Behind the load area of a wheeled robot chassis, two identical members tie the side rails together; 200 are needed a year. The rails are 304 tube, 40 mm high with 4 mm corner radii, and their inner faces stand 335 mm apart. Taking the rearmost member's centre line as datum, the second lies 55 mm ahead. A bracket plate, 74 mm long and 150 mm wide, rests across both, and its underside must lie level with the rail tops. A loaded wheel hangs outboard of each rail and tries to roll it over with up to 100 N m; assume that one member takes all of it. Both ends are welded to the rails all round. The chassis works indoors over wet-mopped floors.

The member works in vertical bending, so height counts. A 20 × 40 × 3 mm tube stood on edge has 2,800 mm³, and 100 N m gives 36 MPa against a yield of 205. A 20 mm square tube would also survive, but with a sixth of the stiffness, and the rails would lean further under load.

The 40 mm height equals the rail's. The top is therefore flush for the bracket plate, and the weld runs over the whole side of the rail. The rail's rounded corners leave a natural groove for it at top and bottom.

It is 304 like the rails, so the joint is between like metals and stands the damp. Square saw cuts at 335 mm are all the shaping its ends need. Welding closes both ends, so a 3 mm hole in the front wall, 140 mm to each side of the middle, lets the hot air out.

The model, in FreeCAD:

```python
"""Cross member."""

import FreeCAD as App
import Part
from FreeCAD import Vector

TUBE, RAIL_H = 20, 40
TUBE_WALL, TUBE_INNER_R = 3, 1
TUBE_R = TUBE_INNER_R + TUBE_WALL
RAIL_Y = 177.5
RAIL_TOP = 205
RAIL_MIDDLE = RAIL_TOP - RAIL_H / 2
CROSS_L = 2 * RAIL_Y - TUBE
VENT_D, VENT_Z = 3, 188  # they let the air out while the tubes are welded shut
CROSS_VENT_Y = 140


def rounded_bar(width, height, radius):
    bar = Part.makeBox(width, CROSS_L, height, Vector(-width / 2, -CROSS_L / 2, -height / 2))
    long_edges = [e for e in bar.Edges if abs(e.Length - CROSS_L) < 1e-6]
    return bar.makeFillet(radius, long_edges)


outside = rounded_bar(TUBE, RAIL_H, TUBE_R)
inside = rounded_bar(TUBE - 2 * TUBE_WALL, RAIL_H - 2 * TUBE_WALL, TUBE_INNER_R)
part = outside.cut(inside)

for y in (-1, 1):
    vent = Part.makeCylinder(
        VENT_D / 2, TUBE, Vector(0, y * CROSS_VENT_Y, VENT_Z - RAIL_MIDDLE), Vector(1, 0, 0)
    )
    part = part.cut(vent)

result = part
Part.show(result)
```
